Sheets of this part, stacked, form the stator core of a 1.5 kW servo motor. Datum: the axis, with angles from horizontal.

- Stack: 104 sheets make 52 mm.
- Frame: aluminium, bored to 120, shrunk on by 0.1. Four keyways, 6.02 wide, reach out to radius 62.4, at 57° and every 90° on. They take 88 N each.
- Rotor: 78.6 across, ten poles, up to 3,000 rpm; the air gap is 0.7.
- Winding: twelve coils, one to a tooth, each of 46 turns of 0.9 mm wire. A needle 2.2 mm wide lays them in place. Insulation 0.25 thick lines each slot, and its two flaps stand out through the slot's mouth during winding.
- Quantity: 312,000 sheets a year.

At 312,000 a year a stamping die is the only sensible tool. The field turns over at 3,000 / 60 x 5 = 250 Hz, so the core needs thin electrical steel; 0.5 mm sheet is the common grade.

The sheet is one closed ring, 120.1 outside and 80 in the bore. It has no joints in the iron and keeps the bore round under the shrink fit. The price is slower winding through the slot mouths.

Those mouths are 3.2 wide at the bore. Needle and two flaps take 2.2 + 0.5 = 2.7. Tooth tips 17.6 wide close the rest of the gap.

Teeth are 11 wide. The ring behind the slots is 5.7 at its narrowest, just over half a tooth, because each tooth's flux splits both ways. Slot corners have 0.4 radii.

Four tabs, 6 wide and 2 high, enter the frame's keyways and leave 0.4 free at their ends.

The part in FreeCAD (millimetres):

```python
"""Stator lamination. A closed ring, wound by a needle through the mouths of its slots."""

import math
import FreeCAD as App
import Part
from FreeCAD import Vector

SHRINK_FIT = 0.1  # of the frame on the stator, cold: 85 MPa under the frame's grooves
STATOR_D, STATOR_BORE, SLOTS = 120, 80, 12
SHEET_T = 0.5
TABS = 4
TAB_W = 6
TAB_H = 2
TAB_ANGLE = 57
TOOTH_W, TIP_W, TIP_X, YOKE_X, SLOT_R = 11, 17.6, 41.5, 52.5, 0.4
ROUNDED_SLOT_CORNERS = (2, 3, 5, 6)

O, Z = Vector(0, 0, 0), Vector(0, 0, 1)


def slot_corners():
    """The corners of the slot that follows the tooth on +x, from the bore round to the bore."""
    half = [Vector(STATOR_BORE / 2 - 3, TIP_W / 2, 0), Vector(TIP_X, TIP_W / 2, 0), Vector(TIP_X, TOOTH_W / 2, 0), Vector(YOKE_X, TOOTH_W / 2, 0)]
    apex = Vector(YOKE_X, YOKE_X * math.tan(math.pi / SLOTS), 0)
    turn = App.Rotation(Z, 360 / SLOTS)
    return [*half, apex, *[turn.multVec(Vector(p.x, -p.y, 0)) for p in half[::-1]]]


def upright_edges(shape):
    return [e for e in shape.Edges if e.BoundBox.ZLength > SHEET_T / 2]


corners = slot_corners()
slot = Part.Face(Part.makePolygon(corners + corners[:1])).extrude(Vector(0, 0, SHEET_T))
rounded = [corners[k] + Vector(0, 0, SHEET_T / 2) for k in ROUNDED_SLOT_CORNERS]
slot = slot.makeFillet(SLOT_R, [e for e in upright_edges(slot) if any((e.CenterOfMass - p).Length < 0.01 for p in rounded)])

tab = Part.makeBox(2 * TAB_H, TAB_W, SHEET_T, Vector(STATOR_D / 2 - TAB_H, -TAB_W / 2, 0))
tab = tab.makeFillet(0.5, upright_edges(tab))

# The first tab is on +x until the blank is turned
blank = Part.makeCylinder((STATOR_D + SHRINK_FIT) / 2, SHEET_T)
blank = blank.multiFuse([tab.rotated(O, Z, i * 360 / TABS) for i in range(TABS)]).removeSplitter()
blank = blank.rotated(O, Z, TAB_ANGLE)

# The seam of the bore lies in the mouth of a slot
bore = Part.makeCylinder(STATOR_BORE / 2, SHEET_T).rotated(O, Z, 180 / SLOTS)
sheet = blank.cut(bore)
for i in range(SLOTS):
    sheet = sheet.cut(slot.rotated(O, Z, i * 360 / SLOTS))

result = sheet.removeSplitter()
Part.show(result)
```
